- End cheek of an auger hood on a dredging crawler; it carries one end of the auger.
- Datum: the auger's axis, 196 mm above the ground with the head level. The flights are 240 mm across.
- Bearing cap: 105 mm flange on the outside, 61.92 mm spigot through the cheek, four M8 screws on an 82 mm circle at 45 degrees. Both ends of the auger must line up within the bearings' tolerance.
- A rolled trough of 130 mm outside radius is welded to the inner face behind the axis, from 60 degrees above the horizontal to 72 below. From its upper end a flat roof runs on, 100 mm forward and up at 30 degrees.
- The flights should meet the sludge first, yet be shut in at the ground.
- Loads: 3.2 kN from a jammed flight; 3.5 kN when the machine drives into an obstacle.
- 120 a year; sand and stones.

The cheek is 8 mm S355, laser-cut. That thickness gives the M8 screws a full diameter of thread without nuts inside, where the auger turns.

Welding the trough pulls the cheeks, so the 62 mm spigot hole gets its final size afterwards, bored in line with the one opposite.

The outline does two jobs. Behind the axis it stays outside the trough's 130 mm radius, which leaves a ledge for the weld, though only about 2 mm of it at the very bottom. In front the edge is raked: it passes only 80 mm from the axis, so the flights stand 40 mm proud and bite first. At the bottom it runs out to a toe 140 mm ahead of the axis and 126 below it, 6 mm lower than the flights, which keeps loosened sludge from escaping sideways. The rear corners have radii of 70 to 90 mm, which roughly follow the trough.

The part in CadQuery (millimetres):

```python
"""Hood side. X points aft and Y up; the origin lies on the ground, 1028 mm behind the auger's axis and 196 below it."""

import cadquery as cq

AUGER = (-1028, 196)
CHEEK_T = 8
HOOD_SIDE = [(-1168, 70, 3), (-960, 70, 70), (-880, 160, 90), (-878, 285, 70), (-1037, 378, 6)]
CAP_SPIGOT = 62
CAP_SCREWS = 82, 4  # bolt circle, count
CAP_SCREW = 8  # M8, tapped through

part = (
    cq.Workplane("XY")
    .polyline([(x, y) for x, y, r in HOOD_SIDE])
    .close()
    .extrude(CHEEK_T / 2, both=True)
)
for x, y, r in HOOD_SIDE:
    part = part.edges("|Z").edges(cq.selectors.NearestToPointSelector((x, y, 0))).fillet(r)

d, count = CAP_SCREWS
result = (
    part.faces(">Z")
    .workplane(origin=(*AUGER, 0))
    .hole(CAP_SPIGOT)  # finished size: cut smaller, then bored after welding in line with the opposite cheek's
    .polarArray(d / 2, 45, 360, count)
    .hole(CAP_SCREW)
)
```
